A toothed belt runs down the outside of a walking robot's thigh, and hands and cable loops must be kept out of it. Design the guard.

The thigh's flat flank is the datum. Two pulleys stand on it, 205 mm apart and up to 36 mm across, and the belt's two runs are parallel. The belt lies 4.5 to 14.5 mm above the flank, and the pulleys' end screws reach 19.2 mm. Motor screws with heads 7 mm high stand 28 mm or more to the side of the line between the pulleys. Two posts with M4 threads, 20 mm high, stand on that line, 64.5 and 158.5 mm from the lower pulley's axis. Between the posts the flank is open: under the belt lies a bay 86 mm long and 79 mm wide, which also has windows to the thigh's front and back.

The guard carries no load beyond a knock. It comes off whenever the belt is set, and the same piece should suit left and right legs. Four a year, used indoors.

The guard is a shallow lid, cut by laser from 1 mm 5052 and folded down along all four edges, the long ones first. No tool is needed for four a year.

Its inner face stands 21 mm above the flank, on the posts and a 1 mm plate under them, and so 1.8 mm over the pulleys' end screws. It is 44 mm wide, which leaves 3 mm beside the larger pulley, and 249 mm long, so it reaches 22 mm past each axis.

The folded lips are 18 mm high. They stiffen the sheet, reach down past the whole width of the belt and end 4 mm above the flank, too low for a finger. They pass 1.75 mm beside the motor's screw heads, which are 8.5 mm across, and 1 mm over those of the gear's cover behind the lower pulley, which stand 3 mm above the flank. Lips along the sides alone, ending at the pulley axes, would leave each end open 21 mm high, and the belt runs round its pulley only 5.5 mm inside the edge, where a finger or a cable loop can reach it. Either would also pass under lips 11 mm high, which end 11 mm above the flank. The relief that the folds need leaves a slit 4.2 mm wide at each corner.

The guard alone can't close the bay, through which a hand can reach the belt between the posts. The thigh's designer is asked for a flat plate of 1 mm 5052 that covers the bay and is held under the posts. It must run on 16 mm past the lower post, where the flank steps down 9 mm beside the gear's cover. It lies 3.5 mm below the belt, lifts the guard by 1 mm and, turned over, fits the other leg. The model below is the guard alone. Without the plate its lips would touch the screw heads of the gear's cover, and the belt must not run until both are fitted.

Two M4 holes on the centre line, 64.5 and 158.5 mm from the lower axis, take screws into posts that stand between the belt's two runs. The shape is symmetrical about that line, so one piece fits both legs.

CAD program (CadQuery, mm):

```python
"""Belt cover. Drawn lying on its outer face, from the knee's axis along +x to the motor's."""

from math import pi, sqrt
import cadquery as cq

CLEAR = {3: 3.4, 4: 4.5, 5: 5.5, 6: 6.6}
BELT_PITCH = 5
BELTS = {  # length, teeth at the motor and at the gear; a tooth bears 24 N
    "Yaw belt": (410, 16, 24), "Roll belt": (350, 13, 36), "Knee belt": (510, 20, 20), "Ankle belt": (550, 13, 26),
}


def centres(belt):
    """The distance at which a belt of stock length runs tight on its two pulleys."""
    length, small, large = BELTS[belt]
    free = length - BELT_PITCH * (large + small) / 2
    return (free + sqrt(free**2 - 2 * (BELT_PITCH * (large - small) / pi) ** 2)) / 4


GUARD_W = 44
GUARD_END = 22
GUARD_T = 1
GUARD_LIP = 18
GUARD_POSTS = (64.5, 158.5)


def flange(start, end, t, height):
    """A flange folded up from the sheet's edge, which has the sheet on its left; the inside radius is t."""
    along = cq.Vector(*end) - cq.Vector(*start)
    across = cq.Plane(origin=(*start, 0), xDir=(along.y, -along.x, 0), normal=(-along.x, -along.y, 0))
    s = sqrt(0.5)
    return (
        cq.Workplane(across)
        .moveTo(0, t)
        .lineTo(0, 0)
        .threePointArc((2 * t * s, 2 * t * (1 - s)), (2 * t, 2 * t))
        .lineTo(2 * t, height)
        .lineTo(t, height)
        .lineTo(t, 2 * t)
        .threePointArc((t * s, t * (2 - s)), (0, t))
        .close()
        .extrude(-along.Length)
    )


half, length, relief = GUARD_W / 2 - 2 * GUARD_T, centres("Knee belt"), 2 * GUARD_T
low, high = 2 * GUARD_T - GUARD_END, length + GUARD_END - 2 * GUARD_T
corners = [(low, -half), (high, -half), (high, half), (low, half)]

cover = (
    cq.Workplane("XY")
    .polyline(corners)
    .close()
    .extrude(GUARD_T)
    .pushPoints(corners)
    .circle(relief)
    .cutBlind(GUARD_T)  # frees the corners for folding
    .pushPoints([(x, 0) for x in GUARD_POSTS])
    .circle(CLEAR[4] / 2)
    .cutBlind(GUARD_T)
)

result = (
    cover
    .union(flange((low + relief, -half), (high - relief, -half), GUARD_T, GUARD_LIP))
    .union(flange((high, relief - half), (high, half - relief), GUARD_T, GUARD_LIP))
    .union(flange((high - relief, half), (low + relief, half), GUARD_T, GUARD_LIP))
    .union(flange((low, half - relief), (low, relief - half), GUARD_T, GUARD_LIP))
)
```
